Under the lifting slide of a manipulator, the tool turns on an upright spindle. Design that spindle. Depths are measured down from the underside of the slide's foot plate.

- Foot plate: 12.7 mm thick, with a 38.4 mm hole. The spindle is fixed here for good, and must not stand above the plate.
- Two bearings, 35 × 72 × 17 mm: the upper one's top face is at 12 mm, the lower one's bottom face at 173 mm. A loose tube keeps their inner rings apart.
- An M35 × 1.5 locknut, 9 mm high, closes the stack from below and carries the tool.
- Two air hoses, 8 and 6 mm, pass down through the middle.
- The tool and its load weigh 0.9 kN and tilt the spindle with 290 Nm.
- The workshop is damp. Six spindles are needed a year.

The bearings fix the outside at 35 mm and the hoses ask for a hole of more than 14 mm. An 18 mm bore leaves a section modulus of 3.9 cm³, so 290 Nm bends the spindle to 74 MPa at the upper bearing. S355 carries that, and it welds well to the foot plate.

Above the bearing a 44 mm collar gives the inner ring a shoulder and meets the plate's underside. The 38 mm spigot stops 4 mm short of the plate's top, which leaves a recess for the weld. A 1 mm root radius softens the step from collar to seat.

Seat and thread are turned in one chucking, so the nut pulls squarely on the bearings. The seat is 0.02 mm under size because the rings must slide on. The thread's crest is smaller still and does not scrape them. A relief groove lets the nut run up to the ring. Zinc plating keeps off rust. It follows the welding, and the seat is masked and greased instead: 8 µm of zinc would bring it from 34.98 to 34.996 mm, and a ring's bore may be as small as 34.988 mm.

The part in FreeCAD (millimetres):

```python
"""Spindle, drawn with the thread up: z = 0 is the spigot's end, and the foot plate's underside lies at z = 8.7.

FOOT_Z, SWIVEL_HIGH and SWIVEL_Z are heights above the floor: of the plate's underside and of the upper and lower bearings' bottom faces.
"""

import FreeCAD as App
import Part
from FreeCAD import Vector

T13 = 12.7
B6207 = (35, 72, 17)
SLIDING = 0.02
KM7 = (35, 1.5, 52, 9)
CREST = 0.1
ROOT = 1
FOOT_Z = 1166
SWIVEL_Z = 993
SWIVEL_HIGH = 1137
SPINDLE_SPIGOT = 38
SPINDLE_COLLAR = 44
SPINDLE_BORE = 18


def stepped(z, steps, ends=(0.5, 0.5), edge=0.3, sign=1):
    """The (diameter, z) line of a turned face that starts at z and runs through steps of (diameter, end), its corners chamfered; sign is -1 in a bore."""
    line = [(steps[0][0] - 2 * sign * ends[0], z), (steps[0][0], z + ends[0])]
    for (d, z), (following, _) in zip(steps, steps[1:]):
        if abs(following - d) < 2 * edge:
            line += [(d, z - edge), (following, z)]
        elif (following - d) * sign > 0:
            line += [(d, z), (following - 2 * sign * edge, z), (following, z + edge)]
        else:
            line += [(d, z - edge), (d - 2 * sign * edge, z), (following, z)]
    d, z = steps[-1]
    return line + [(d, z - ends[1]), (d - 2 * sign * ends[1], z)]


def bored(z, steps, ends=(0.5, 0.5), edge=0.3):
    return stepped(z, steps, ends, edge, -1)


def half_section(outside, inside):
    """The face that is revolved about z, between an outside line and a bore's."""
    points = [Vector(d / 2, 0, z) for d, z in [*outside, *inside[::-1]]]
    return Part.Face(Part.makePolygon(points + points[:1]))


def turned(outside, inside, roots=()):
    """The revolved solid; roots are the (diameter, z, radius) of rounded corners."""
    piece = half_section(outside, inside).revolve(Vector(0, 0, 0), Vector(0, 0, 1), 360)
    for d, z, radius in roots:
        corner = [
            e for e in piece.Edges
            if isinstance(e.Curve, Part.Circle)
            and abs(e.Curve.Radius - d / 2) < 1e-4
            and abs(e.Curve.Center.z - z) < 1e-4
        ]
        piece = piece.makeFillet(radius, corner)
    return piece


def groove(outer, inner, start, end):
    """The solid of a ring groove."""
    return turned([(outer, start), (outer, end)], [(inner, start), (inner, end)])


def shaft_end(seat_top, nut):
    """Where a locknut's thread ends, and the relief under it: outer and inner diameter, from, to."""
    d, pitch, _, height = nut
    return seat_top + height + 3, (d + 1, d - 1.5 * pitch, seat_top - 2, seat_top + 2)


SPINDLE_Z = FOOT_Z + T13 - 4  # its top end; it is drawn with the thread up
SPINDLE_HIGH = SPINDLE_Z - SWIVEL_HIGH - B6207[2]
SPINDLE_L, SPINDLE_RELIEF = shaft_end(SPINDLE_Z - SWIVEL_Z, KM7)
SPINDLE_LINES = (
    stepped(0, [(SPINDLE_SPIGOT, SPINDLE_Z - FOOT_Z), (SPINDLE_COLLAR, SPINDLE_HIGH), (B6207[0] - SLIDING, SPINDLE_Z - SWIVEL_Z), (KM7[0] - CREST, SPINDLE_L)], (0.5, 1.2)),
    bored(0, [(SPINDLE_BORE, SPINDLE_L)], (1.5, 1.5)),
)
SPINDLE_ROOTS = [(B6207[0] - SLIDING, SPINDLE_HIGH, ROOT)]

spindle = turned(*SPINDLE_LINES, SPINDLE_ROOTS)
spindle = spindle.cut(groove(*SPINDLE_RELIEF))

result = spindle
Part.show(result)
```
